A robot vacuum's floor brush floats in a hinged housing. One small part, used in four places, has to keep that housing in the chassis.

Take the chassis's flat underside as zero, and measure sideways from a 6.4 mm boss in it, to which you may fix the part. Toward the slot or lug, 5.5 mm from the boss, the underside has a 2.2 mm hole, 2 mm deep. In two places a 5 mm hinge pin lies in an open slot, its axis 2.7 mm below zero. The slot's block spans 7.1 to 11.1 mm from the boss and ends 5.35 mm below zero. Close it from beneath. In the other two, a lug between 7.5 and 15.5 mm from the boss sinks and must be stopped at 5.35 mm below zero.

A cover lies 7.5 mm below zero. The worst load is 20 N downward on one part, when someone pulls at the brush's guard. The pin rocks by 8° all day, in dust. Volume: 800,000 a year.

Both jobs need a surface 5.35 mm under the chassis, so one shape does them: an ear against the underside, a short riser, and a finger that reaches 11.2 mm from the screw. That covers the slot's block and the first 3.7 mm of the lug.

It is moulded in acetal, since a pin rocks on it without grease. The ear is 2 mm thick with a 3.2 mm hole for one screw. A 2 mm peg, 5.5 mm from the screw, enters the chassis and keeps the part from turning.

The finger is 1.85 mm thick, which leaves 0.3 mm to the cover. With 20 N at its tip, the ear bends most beside the screw's 5.5 mm head: 20 N × 8.45 mm / 5.3 mm³ = 32 MPa, about half of what acetal bears. The inside corner between riser and finger has a radius of 0.4 mm. Bending there is 20 N × 4.55 mm / 4.3 mm³ = 21 MPa, and a sharp corner can treble that to 63 MPa, about all that acetal bears. The radius brings the peak down to about 42 MPa, two thirds of that, and ends 7.05 mm from the screw, so it still clears the slot's block. The finger's sides lean 3° where the mould's halves shut on each other, so there is no slide.

CAD program (CadQuery, mm):

```python
"""Float retainer. Screwed under the chassis's floor, its finger closes a bearing of the roller housing, or is the stop that a lug sinks to.
The chassis's underside, the brief's zero, is at z = 21 here; the screw's axis is at x = y = 0."""

import math
import cadquery as cq

SHUT_DRAFT = 3
CLEAR = 3.2
EAR_T = 2  # what a screw clamps
FLOOR_Z = 21
RETAINER_L = 11.2
RETAINER_Z = (13.8, 15.65)
RETAINER_ROOT = 0.4  # radius of the corner between riser and finger; a larger one would meet the slot's block


def lean(height, draft):
    return height * math.tan(math.radians(draft))


def retainer_taper():
    ear = FLOOR_Z - EAR_T
    length = RETAINER_L + lean(ear - RETAINER_Z[1], SHUT_DRAFT)
    return (
        cq.Workplane("XY", origin=(0, 0, ear))
        .workplane(invert=True)
        .moveTo(length / 2, 0)
        .rect(length, 8)
        .extrude(ear - RETAINER_Z[0], taper=SHUT_DRAFT)
    )


(low, high), riser = RETAINER_Z, 5.5

ear = (
    cq.Workplane("XY", origin=(0, 0, FLOOR_Z - EAR_T))
    .moveTo(0, 4)
    .threePointArc((-4, 0), (0, -4))
    .lineTo(riser + 1.1, -4)
    .lineTo(riser + 1.1, 4)
    .close()
    .moveTo(0, 0)
    .circle(CLEAR / 2)
    .extrude(EAR_T)
)

# the finger is drawn too long; the taper trims its end
finger = (
    cq.Workplane("XZ")
    .polyline([
        (riser - 1.1, FLOOR_Z - EAR_T),
        (riser + 1.1, FLOOR_Z - EAR_T),
        (riser + 1.15, high),
        (RETAINER_L + 1, high),
        (RETAINER_L + 1, low),
        (riser - 1, low),
    ])
    .close()
    .extrude(4, both=True)
    .edges("|Y")
    .edges(cq.selectors.NearestToPointSelector((riser + 1.15, 0, high)))
    .fillet(RETAINER_ROOT)
    .intersect(retainer_taper())
)

# keeps it from turning
peg = cq.Workplane("XY", origin=(0, 0, FLOOR_Z)).moveTo(riser, 0).circle(1).extrude(1.8)

result = ear.union(finger).union(peg)
```
